The hand lever's shaft enters our SF6 tank and turns a crank that charges the main spring. This part joins shaft and crank, and is also the crank's bearing journal.

Take the crank's rear face as datum and measure forward. The crank is 9.8 mm thick with a 30 mm hole. It is 16MnCr5 and is case-hardened after welding. A fixed bronze bush, 32 mm in bore, runs from 10 to 22 mm, and the crank must not drift out of it. Beyond that, a 44 mm bore is free up to 28 mm.

The shaft ends in an 18.94 mm square, which runs from the datum to 27 mm; there the shaft steps up to 24.94 mm round. It must slide lengthwise in your part, as the tank's front wall moves between vacuum and fill; leave 1 mm between your part and the shaft's shoulders for this.

Worst torque is 400 N on the lever's ring, 277 mm out: 111 N m. The spring also pushes the crank sideways with 1,400 N, 23.5 mm behind the datum. The mechanism is greased once for 1,000 close-open cycles. Make 800 a year.

The spring pushes from well behind the bush, so the journal is loaded hardest at its edges. It should be hard and smooth. The hub is therefore 16MnCr5 like the crank, is welded to it, and goes through case-hardening with it. The journal is ground afterwards.

It is turned, with a 29.94 mm spigot as long as the crank is thick. The step up to the 31.94 mm journal sets the crank's place. The journal has 0.06 mm of play in the bush, and a groove at 22.2 mm takes a 32 mm circlip that keeps the crank from drifting back.

The square bore is broached right through, 19 mm across, so the shaft has 0.06 mm of play and can slide. Its corners have a 1.5 mm radius. They leave 2.2 mm of wall in the spigot, where the crank surrounds it, and 2.3 mm under the circlip groove.

At 26 mm long, the hub ends within the free 28 mm, and 1 mm short of the shaft's shoulders.

The model, in OpenSCAD:

```openscad
// Input hub.

$fn = 96;

PLAY = 0.2;
RUN = 0.06;
SQUARE = 19;
SQUARE_R = 1.5;
CRANK_T = 9.8;
CRANK_HUB_D = 32;
CRANK_HUB_L = 26;
HUB_SPIGOT_D = 30;
eps = 0.01;

module pad(length, width, radius) {
    offset(r = radius)
        square([length - 2 * radius, width - 2 * radius], center = true);
}

module square_hole() {
    pad(SQUARE, SQUARE, SQUARE_R);
}

module groove(inner, outer, z, width) {
    rotate_extrude()
        translate([inner / 2, z])
            square([(outer - inner) / 2, width]);
}

// A hub with a square bore, and a spigot that is welded into its crank.
module crank_hub(d, length = CRANK_HUB_L) {
    r = d / 2;
    spigot = (HUB_SPIGOT_D - RUN) / 2;
    edge = CRANK_HUB_L - 0.5;

    difference() {
        rotate_extrude()
            polygon([
                [0, 0], [spigot, 0], [spigot, CRANK_T], [r, CRANK_T],
                [r, edge], [r + edge - length, length], [0, length]
            ]);
        translate([0, 0, -eps])
            linear_extrude(length + 2 * eps)
                square_hole();
    }
}

difference() {
    crank_hub(CRANK_HUB_D - RUN);
    groove(30.3, CRANK_HUB_D, CRANK_T + 12 + 2 * PLAY, 1.6);  // DIN 471 32
}
```
